- Output shaft of a 60 W servo motor: 5,000 rpm at most, 0.65 N m peak, both ways.
- Datum: the motor's mounting face; minus is outside.
- Coupling end: 7 h6 from -24 to -4, two flats at right angles, 15 long and 6.5 across. It carries 98 N sideways at -14 and 30 N endwise.
- Front bearing: bore 8, from 0.5 to 7.5, inner ring 12.5 across. Rear bearing: bore 6, from 46.5 to 52.5, inner ring 10.2 across. Both are pressed on.
- Rotor core: steel, bore 9, outside 18.5, from 14.5 to 39, with a 2 mm plate of bore 9.1 on each end. It goes on from the rear and must not slip.
- Encoder hub: bore 5, from 61.95 to 68.45, turned by hand when it is set, with a 0.5 shim in front of it.
- 20,000 a year, in dry air.

Every seat is round about one axis, so the shaft is turned from C45 bar against a centre, its flats are milled and its seats ground. A film of oil keeps rust off.

The worst bending is under the front bearing: 98 N x 18 mm = 1,764 N mm, or 35 MPa at 8 mm. The diameters therefore follow the bores.

One collar, 11 mm across from 7.5 to 12.5, stops the front bearing on one side and the rotor pack on the other, and stays below the bearing's inner ring. Behind it each seat is smaller than the one before, so everything else goes on from the rear.

The core's seat is 9.015 mm, a press of 0.015. It is relieved to 8.9 mm between 19 and 34.5, so the core grips at its two ends only, which still holds about 17 N m at a friction of 0.12. The hub's seat is 4.99 mm and plain, so the hub can be turned to any angle.

The model, in CadQuery:

```python
"""Shaft."""

import math
import cadquery as cq

LEAD_IN = 0.3
FRONT_BEARING = (8, 22, 7)
FRONT_BEARING_AT = 0.5
REAR_BEARING = (6, 19, 6)
REAR_BEARING_AT = 46.5
CLIP_AT = FRONT_BEARING_AT + FRONT_BEARING[2]
WAVE_AT = REAR_BEARING_AT + REAR_BEARING[2]
BRACKET_AT = 50.5
BRACKET_T = 5
COVER_AT = BRACKET_AT + BRACKET_T
PLATFORM_H = 1
LAMINATIONS = 70
LAMINATION_T = 0.35
STACK_AT, STACK_L = 14.5, LAMINATIONS * LAMINATION_T
STACK_END = STACK_AT + STACK_L
CORE_BORE = 9
PLATE_T = 2
SHAFT_TIP_AT, SHAFT_D, SHAFT_END_L = -24, 6.995, 20
FLAT_L = 15
FLAT_DEPTH = 0.5
JOURNAL_FIT, CORE_FIT = 0.004, 0.015
CORE_LAND, CORE_RELIEF_D = 4.5, 8.9  # the core grips at its ends only, and goes on with 4 kN
CENTRE_DEPTH = 1.3
COLLAR_D, ABUTMENT_D, NECK_D, HUB_SEAT_D = 11, 8, 5.8, 4.99
SHIM_T = 0.5
BASE_AT = COVER_AT + PLATFORM_H
BASE_T = 3.5
DECK_AT = BASE_AT + BASE_T
DETECTOR_T = 0.8
CHIP_T = 1
MASK_T = 0.5
MASK_GAP = 0.15
DISC_AT = DECK_AT + DETECTOR_T + CHIP_T + MASK_T + MASK_GAP
DISC_T = 1
HUB_L = 6.5
HUB_SPIGOT_L = 1.5
HUB_AT = DISC_AT + DISC_T - HUB_SPIGOT_L


def lean(height, draft):
    return height * math.tan(math.radians(draft))


def profile(corners):
    """Half a section (r, z), to be revolved about the axis."""
    return cq.Workplane("XZ").polyline(corners).close()


SHAFT_END_AT = HUB_AT + HUB_L
SHAFT_STEPS = [(SHAFT_D, SHAFT_TIP_AT, SHAFT_TIP_AT + SHAFT_END_L),
               (FRONT_BEARING[0] + JOURNAL_FIT, SHAFT_TIP_AT + SHAFT_END_L, CLIP_AT),
               (COLLAR_D, CLIP_AT, STACK_AT - PLATE_T),
               (CORE_BORE + CORE_FIT, STACK_AT - PLATE_T, STACK_END + PLATE_T + 0.5),
               (ABUTMENT_D, STACK_END + PLATE_T + 0.5, REAR_BEARING_AT),
               (REAR_BEARING[0] + JOURNAL_FIT, REAR_BEARING_AT, WAVE_AT + 0.5),
               (NECK_D, WAVE_AT + 0.5, HUB_AT - SHIM_T),
               (HUB_SEAT_D, HUB_AT - SHIM_T, SHAFT_END_AT)]
CORE_RELIEF = (CORE_RELIEF_D, STACK_AT + CORE_LAND, STACK_END - CORE_LAND)
SHAFT_LEAD_INS = (0, 1, 3, 5, 7)  # the steps that something is pushed onto


def shaft_outline():
    """From the tip to the rear end, with a lead-in on the side away from the collar."""
    points = []
    for k, (diameter, start, end) in enumerate(SHAFT_STEPS):
        radius = diameter / 2
        if k not in SHAFT_LEAD_INS:
            points += [(radius, start), (radius, end)]
        elif start < CLIP_AT:
            points += [(radius - LEAD_IN, start), (radius, start + LEAD_IN), (radius, end)]
        else:
            drop = min(LEAD_IN, radius - SHAFT_STEPS[k + 1][0] / 2) if end < SHAFT_END_AT else LEAD_IN
            points += [(radius, start), (radius, end - LEAD_IN), (radius - drop, end)]
    return [point for point, before in zip(points, [None, *points]) if before is None or math.dist(point, before) > 1e-6]


centre, (relief, start, end) = lean(CENTRE_DEPTH, 30), CORE_RELIEF
shaft = profile([(0, SHAFT_TIP_AT + CENTRE_DEPTH), (centre, SHAFT_TIP_AT), *shaft_outline(),
                 (centre, SHAFT_END_AT), (0, SHAFT_END_AT - CENTRE_DEPTH)]).revolve(360, (0, 0, 0), (0, 1, 0))
shaft = shaft.cut(profile([(relief / 2, start), (relief, start), (relief, end), (relief / 2, end)])
                  .revolve(360, (0, 0, 0), (0, 1, 0)))

flat = (cq.Workplane("XY")
        .box(SHAFT_D, SHAFT_D, FLAT_L, centered=(False, True, False))
        .translate((SHAFT_D / 2 - FLAT_DEPTH, 0, SHAFT_TIP_AT)))
for angle in (0, 90):
    shaft = shaft.cut(flat.rotate((0, 0, 0), (0, 0, 1), angle))

result = shaft
```
